The top of a round chair seat needs its cover piece. Below it lies a foam cushion 416 mm across and 42 mm thick. The cushion is flat in the middle, falls 6 mm from a radius of 70 mm to the rim, and has its upper edge rounded to 19 mm. A separate strip of 1 mm cloth covers the side and will be sewn to your piece. You choose the height of that seam, and the strip will follow. The strip is pulled down and fixed under the seat, so the seam is always in tension.

People slide on and off this surface every day, and it gets wiped with a damp cloth. Air has to pass as the foam is pressed. The upholsterer cuts from flat cloth and sews by machine, 800 seats a year.

Flat cloth goes over a round cushion without puckers only if the seam comes early enough. I put it 10 mm below the cushion's highest point, halfway round the rounded edge. Measured over the foam, it is 204 mm from the centre there, and the seam's own radius is 202 mm, so less than 1% has to be eased in. At the bottom of the rounding the lengths would be 219 and 208 mm, about 5% too much, and the cloth would pucker.

This height also keeps the seam off the sitting surface.

The piece is a plain disc of woven fabric, 1 mm thick, that breathes. It carries on to 10 mm below the seam as an allowance, which lies flat between the foam and the side strip. The disc is cut flat, sewn to the strip inside out, and takes its crowned shape when the cover is pulled over the cushion.

The part in CadQuery (millimetres):

```python
"""Seat panel. z = 0 is the underside of the 12 mm board that the cushion lies on, so the cushion's highest point is at z = 54.

The band is the strip that covers the side.
"""

import math

import cadquery as cq

CLOTH, ALLOWANCE = 1, 10
SEAT_D, SEAT_FOAM, SEAT_EDGE = 416, 42, 19  # of the foam, inside the cloth
CROWN, CROWN_FLAT_R = 6, 70
SEAT_SEAM = 44  # above the board's underside
BOARD_T = 12
BOARD_EDGE = 8
SEAT_TOP = BOARD_T + SEAT_FOAM


def seat_pad(layers):
    """The seat's shape under the top panel (0), under the band (1) or over the band (2)."""
    grow = layers * CLOTH
    rim, top, bottom = SEAT_D / 2 + grow, SEAT_TOP + grow, 2 * CLOTH - grow
    upper, lower = SEAT_EDGE + grow, BOARD_EDGE - CLOTH + grow

    # the crown's arc, and where the rounded edge runs into it
    crown_r = ((rim - CROWN_FLAT_R) ** 2 + CROWN**2) / (2 * CROWN)
    crown_z = top - crown_r
    angle = math.asin((rim - upper - CROWN_FLAT_R) / (crown_r - upper))
    upper_z = crown_z + (crown_r - upper) * math.cos(angle)
    meet = (CROWN_FLAT_R + crown_r * math.sin(angle), crown_z + crown_r * math.cos(angle))

    return (
        cq.Workplane("XZ")
        .moveTo(0, bottom)
        .lineTo(rim - lower, bottom)
        .tangentArcPoint((rim, bottom + lower), relative=False)
        .lineTo(rim, upper_z)
        .tangentArcPoint(meet, relative=False)
        .tangentArcPoint((CROWN_FLAT_R, top), relative=False)
        .lineTo(0, top)
        .close()
        .revolve(360, (0, 0, 0), (0, 1, 0))
    )


panel = (
    seat_pad(1)
    .cut(seat_pad(0))
    .copyWorkplane(cq.Workplane("XY", origin=(0, 0, SEAT_SEAM - ALLOWANCE)))
    .split(keepTop=True)
)

result = panel
```
